We need the soft lining between an upper-arm stump and the rigid shell of a prosthetic socket, 50 a year. It lies on sweating skin all day and is taken out for washing.

Heights are from the elbow axis, angles from the front, counter-clockwise seen from above. Inside, the shell is 68 mm wide at 80 mm, 77 at 115 and 91 at 200. Its flat floor is at 38 mm. The limb ends at 55 mm and is 60 mm across at 80 mm and 84 at 200. A central M4 screw holds the lining, with an 8 mm sleeve, 5 mm long, under a 12 mm washer.

The shell's rim runs between 167 and 240 mm. Its air windows centre on 27°/214, 59°/213, 110°/177, 195°/219, 230°/201, 228°/162 and 271°/167. A slit at 301°, from 105 mm up, closes as the shell is tightened. The 0.8 mm laces that tighten it run free across two notches in the rim, at up to 207.5 mm near 104° and 193 mm at 301°. Electrode mounts, 30.6 by 21.6 mm behind the shell, sit at 68°/172 and 180°/168. A 1.4 mm lead runs down from each.

The lining must stretch, wash and be kind to skin, so it is silicone, pressed between a cavity and a core. The core carries plugs for the windows, and the soft piece is peeled off them.

The wall is 2.8 mm and, from 115 mm up, lies 0.1 mm inside the shell. It has no slit of its own: where the shell's slit closes, whole silicone keeps the skin from being pinched. The rim stands 4.5 mm above the shell's, and each air window is 1.3 mm smaller all round than the shell's, so skin meets silicone before a hard edge. In the two notches 4.5 mm is too little: it puts the lining's rim at only about 202 mm near 104° and 171.5 mm at 301°, where the laces would cross bare skin up to 5.5 and 21.5 mm above it and could cut in when drawn tight. So the rim rises to about 213 mm across the first notch and 198 mm across the second, about 5 mm over the upper lace, and the laces press on silicone. Near 104° the lace's run is drawn about 1 mm inside the lining's outer face; the shell's designer is asked to move it out by that much, to lie on the silicone.

The openings for the electrode mounts clear them by 0.1 mm. Grooves 1.8 mm wide in the outer face take the leads, which would otherwise press into the limb.

Below the cup, a 20 mm stem stands on the shell's floor. Its 7.7 mm hole grips the 8 mm sleeve. A recess sinks the washer and screw head out of the skin's reach.

CAD program (FreeCAD, mm):

```python
"""Liner."""

import math
import FreeCAD as App
import Part
from FreeCAD import Vector


def toward(radius, angle):
    return radius * math.cos(math.radians(angle)), radius * math.sin(math.radians(angle))


BALL_R = 31.5
SOCKET = [(0, -26.2, 26.2, -BALL_R, BALL_R, 2.5, 0), (20, -27, 27, -32.5, 34, 2.5, 0), (45, -30.5, 30.5, -34.5, 35, 2.3, 0), (80, -36.5, 36.5, -38, 39.5, 2.1, 0),
          (115, -41, 41, -42, 41.5, 2, 0), (150, -44, 44, -45.5, 43, 2, 0), (200, -48, 48, -48.5, 46.5, 2, 0), (266, -51, 51, -50.5, 49, 2, 0)]
LINER = [(80, -35.6, 35.6, -37.4, 39, 2.1, 0), *SOCKET[4:]]  # it lies on the shell from 115 up, and draws in below that to its cup
GAP = 0.3  # the stem's hole is this much smaller than its sleeve
SLIP = 0.1
LARGE_WASHER = (12, 4.3, 1)  # ISO 7093, M4
SOCKET_WALL, LINER_WALL, LINER_PLAY, LINER_PROUD, LINER_CUP = 2.4, 2.8, 0.1, 4.5, 32
LACE_GUARD = (213, 198)  # the rim's least height up to 180 degrees and beyond: it keeps the laces off the skin in the brim's two notches
BRIM = [(0, 234), (16, 229), (35, 229), (51, 231), (64, 232), (73, 229), (78, 221), (81, 210), (85, 200), (94, 196), (107, 198), (121, 202), (133, 209), (140, 222), (146, 232),
        (157, 238), (173, 240), (191, 239), (211, 235), (231, 230), (246, 217), (263, 206), (281, 199), (287, 187), (291, 174), (301, 167), (311, 176), (318, 198), (329, 219), (344, 232)]
WINDOWS = [[(21, 220), (16, 210), (26, 208), (36, 212), (34, 220)],
           [(49, 220), (45, 211), (53, 203), (66, 202), (69, 210), (70, 219), (63, 223)],
           [(94, 183), (92, 174), (101, 165), (114, 163), (127, 175), (129, 188), (116, 189)],
           [(189, 231), (186, 221), (191, 209), (200, 207), (205, 218), (199, 229)],
           [(229, 218), (241, 207), (250, 196), (246, 189), (230, 189), (215, 190), (212, 202), (216, 215)],
           [(236, 173), (243, 163), (239, 151), (227, 146), (213, 155), (214, 168), (225, 175)],
           [(269, 186), (276, 180), (279, 165), (275, 150), (265, 152), (260, 170)]]
PADS = [(68, 172), (180, 168)]  # over the elbow's flexors on the outer side, and over its extensor at the back
PAD_H = 34
PAD_SUNK = 0.2
PAD_NECK = (29, 20)
PAD_LIP = 0.8
LEAD_SUNK = 3.2
LEAD_GROOVE = 1.8
FLOOR_Z = 38  # the shell's flat floor
STEM_D, STEM_L, STEM_SLEEVE = 20, 5, (8, 4.3)  # under the liner's cup, for the one screw that holds it


def section(x, y0, y1, z0, z1, n, mid):
    """The closed outline of one row."""
    points = []
    for k in range(32):
        c, s = toward(1, 270 + k * 360 / 32)
        r = (abs(c) ** n + abs(s) ** n) ** (-1 / n)
        y = (y0 + y1) / 2 + (y1 - y0) / 2 * r * c
        z = mid + (z1 - mid if s > 0 else mid - z0) * r * s
        points.append(Vector(z, -y, x))  # the socket's rows rise along Z, their top is its front
    curve = Part.BSplineCurve()
    curve.interpolate(points, PeriodicFlag=True, Parameters=[float(k) for k in range(33)])
    return Part.Wire([curve.toShape()])


def domed(row, depth):
    """Rows that close a body over depth beyond that row, from the row outward."""
    x, y0, y1, z0, z1, n, mid = row
    y = (y0 + y1) / 2
    return [(x + toward(depth, a)[1], y + toward(y0 - y, a)[0], y + toward(y1 - y, a)[0], mid + toward(z0 - mid, a)[0], mid + toward(z1 - mid, a)[0], n, mid) for a in range(12, 85, 12)]


def even(rows, count):
    """Rows at even steps, on curves that pass through the given ones and never overshoot them."""
    steps = [math.hypot(b[0] - a[0], max(abs(v - u) for u, v in zip(a[1:5], b[1:5]))) for a, b in zip(rows, rows[1:])]
    rates = [[(v - u) / h for u, v in zip(a, b)] for a, b, h in zip(rows, rows[1:], steps)]
    slopes = [rates[0], *([2 * p * q / (p + q) if p * q > 0 else 0 for p, q in zip(a, b)] for a, b in zip(rates, rates[1:])), rates[-1]]
    out = []
    for i in range(count):
        s, k = i * sum(steps) / (count - 1), 0
        while k < len(steps) - 1 and s > steps[k]:
            s, k = s - steps[k], k + 1
        t, h = s / steps[k], steps[k]
        out.append([(1 + 2 * t) * (1 - t) ** 2 * a + t * (1 - t) ** 2 * h * p + t * t * (3 - 2 * t) * b + t * t * (t - 1) * h * q for a, b, p, q in zip(rows[k], rows[k + 1], slopes[k], slopes[k + 1])])
    return out


def body(rows, wall, start, count):
    """A smooth solid up through rows, less a wall. start: the depth of a dome that closes it there."""
    rows = [(x, y0 + wall, y1 - wall, z0 + wall, z1 - wall, n, mid) for x, y0, y1, z0, z1, n, mid in rows]
    rows = domed(rows[0], wall - start)[::-1] + rows
    return Part.makeLoft([section(*row) for row in even(rows, count)], True, False, False, 8)


def socket_radius(angle, z):
    """From the socket's axis to its outer face."""
    low, high = next((a, b) for a, b in zip(SOCKET, SOCKET[1:]) if z <= b[0])
    _, _, side, rear, front, _, _ = (a + (b - a) * (z - low[0]) / (high[0] - low[0]) for a, b in zip(low, high))
    c, s = toward(1, angle)
    return 1 / math.hypot(c / (front if c > 0 else rear), s / side)


def on_socket(angle, z, out=0.0):
    """A place on the shell: its Z points outward and its Y up the socket."""
    turn = App.Placement(Vector(0, 0, 0), App.Rotation(Vector(0, 0, 1), angle))
    return turn * App.Placement(Vector(socket_radius(angle, z) + out, 0, z), App.Rotation(Vector(1, 1, 1), 120))


def pad_place(angle, z):
    taper = math.degrees(math.atan((socket_radius(angle, z + 10) - socket_radius(angle, z - 10)) / 20))
    return on_socket(angle, z, -PAD_SUNK) * App.Placement(Vector(0, 0, 0), App.Rotation(Vector(1, 0, 0), taper))


def above_brim(proud, least):
    """All that lies above a line that stands proud of the brim. least: the line's least height up to 180 degrees and beyond."""
    radius, line = SOCKET[-2][2], []
    for (a0, z0), (a, z), (a1, z1) in zip([BRIM[-1], *BRIM], BRIM, [*BRIM[1:], BRIM[0]]):
        way = Vector(math.radians((a1 - a0) % 360) * radius, z1 - z0, 0)
        way.normalize()
        line.append((a - math.degrees(proud * way.y / radius), max(z + proud * way.x, least[0] if a < 180 else least[1])))
    steps = [0.0]
    for (a, z), (a1, z1) in zip(line, [*line[1:], line[0]]):
        steps.append(steps[-1] + math.hypot(math.radians((a1 - a) % 360) * radius, z1 - z))
    rims = []
    for r in (0.7 * radius, 1.3 * radius):
        rim = Part.BSplineCurve()
        rim.interpolate([Vector(*toward(r, a), z) for a, z in line], PeriodicFlag=True, Parameters=steps)
        rims.append(rim)
    return rims[0].makeRuledSurface(rims[1]).toShape().extrude(Vector(0, 0, 120))


def window(points):
    """The prism that cuts one window square through the wall."""
    angle, z = (sum(v) / len(points) for v in zip(*points))
    flat = [Vector(toward(socket_radius(a, h) - SOCKET_WALL, a - angle)[1], h - z, 0) for a, h in points]
    rim = Part.BSplineCurve()
    rim.interpolate(flat, PeriodicFlag=True)
    prism = Part.Face(Part.Wire([rim.toShape()])).extrude(Vector(0, 0, 20))
    return prism.transformed(on_socket(angle, z, -14).toMatrix())


def pad_neck(grow):
    """Two half discs and the straight flanks between them."""
    length, width = PAD_NECK
    r, h = width / 2 + grow, (length - width) / 2
    return Part.Face(Part.Wire([
        Part.Arc(Vector(r, h, 0), Vector(0, h + r, 0), Vector(-r, h, 0)).toShape(),
        Part.LineSegment(Vector(-r, h, 0), Vector(-r, -h, 0)).toShape(),
        Part.Arc(Vector(-r, -h, 0), Vector(0, -h - r, 0), Vector(r, -h, 0)).toShape(),
        Part.LineSegment(Vector(r, -h, 0), Vector(r, h, 0)).toShape(),
    ]))


def pad_windows(grow):
    """The prisms that cut the windows for the two electrode pads."""
    prism = pad_neck(grow).extrude(Vector(0, 0, 16))
    sunk = App.Placement(Vector(0, 0, -12), App.Rotation())
    return [prism.transformed((pad_place(angle, z) * sunk).toMatrix()) for angle, z in PADS]


def lead_line(angle, z):
    """Where an electrode's lead runs down the liner's outer face: (radius, height)."""
    return [(socket_radius(angle, height) - LEAD_SUNK, height) for height in (z - PAD_H / 2 + 2, LINER[1][0], LINER[0][0], LINER[0][0] - LINER_CUP / 2)]


def liner_blank():
    """The liner's outer form, with the stem on which it stands."""
    blank = body(LINER, SOCKET_WALL + LINER_PLAY, start=LINER_CUP + SOCKET_WALL, count=30)
    blank = blank.fuse(Part.makeCylinder(STEM_D / 2, 3 * STEM_L, Vector(0, 0, FLOOR_Z)))
    for angle, z in PADS:  # grooves for the electrodes' leads
        floor = [(r - LEAD_GROOVE / 2, height) for r, height in lead_line(angle, z)]
        corners = [Vector(x, -LEAD_GROOVE / 2, height) for x, height in [*floor, (60, floor[-1][1]), (60, floor[0][1])]]
        side = Part.Face(Part.makePolygon([*corners, corners[0]]))
        groove = side.extrude(Vector(0, LEAD_GROOVE, 0))
        blank = blank.cut(groove.rotated(Vector(0, 0, 0), Vector(0, 0, 1), angle))
    return blank


liner = liner_blank()
liner = liner.cut(body([*LINER, (LINER[-1][0] + 3, *LINER[-1][1:])], SOCKET_WALL + LINER_PLAY + LINER_WALL, start=LINER_CUP + SOCKET_WALL, count=30))
liner = liner.cut(Part.makeCylinder((STEM_SLEEVE[0] - GAP) / 2, STEM_L, Vector(0, 0, FLOOR_Z)))
liner = liner.cut(Part.makeCone((LARGE_WASHER[0] + 0.6) / 2, (LARGE_WASHER[0] + 1.6) / 2, 3 * STEM_L, Vector(0, 0, FLOOR_Z + STEM_L)))  # sinks the screw's head out of the skin's reach
liner = liner.cut(above_brim(LINER_PROUD, LACE_GUARD))
for prism in [*(window(points) for points in WINDOWS), *pad_windows(PAD_LIP + SLIP)]:
    liner = liner.cut(prism)

result = liner
Part.show(result)
```
